- Carries the brand's name and ratings on the side of a micro servo.
- Datum: the servo's underside and the middle of its side.
- The face is plastic, leans 0.5 degrees, and is flat for 10.8 mm either way before the corners round off.
- A joint in the case shows as an open line from 5.4 to 5.5 mm up; the label should hide it.
- Mounting tabs begin at 16.9 mm.
- The servo drops through a window that leaves 0.25 mm on each side, and the label must not catch.
- Handled with greasy fingers, -30 to +60 °C.
- 500,000 a year, stuck on by hand.

With 0.25 mm a side in the window, the label has to be a foil: 0.1 mm of PET, which stands grease and the temperatures. Die cutting suits a flat outline at half a million a year.

It is 20.8 mm long, so each end stays 0.4 mm short of the rounded corners, where an edge would lift. The height is 10.6 mm, placed from 4.8 to 15.4 mm. The upper edge leaves 1.5 mm to the tabs, enough for placing by hand. The lower one reaches 0.6 mm below the open joint, so a label stuck on 0.5 mm too high still hides it. With its place at 5.3 to 15.9 mm it would reach only 0.1 mm below, and a label stuck on any higher than that would let the joint show. The model below is drawn about the label's own middle, which goes 10.1 mm above the servo's underside.

The corners have a radius of 0.2 mm, since sharp ones peel first.

The part in CadQuery (millimetres):

```python
"""Side label, drawn flat: the origin is the middle of its glued face, +y points up the servo's side and +z outward.
The origin goes 10.1 above the servo's underside, so that the label hides the joint in the case."""

import cadquery as cq

LABEL_THICK, LABEL_CORNER = 0.1, 0.2
SIDE_LABEL = (20.8, 10.6)

result = (
    cq.Workplane("XY")
    .rect(*SIDE_LABEL)
    .extrude(LABEL_THICK)
    .edges("|Z")
    .fillet(LABEL_CORNER)
)
```
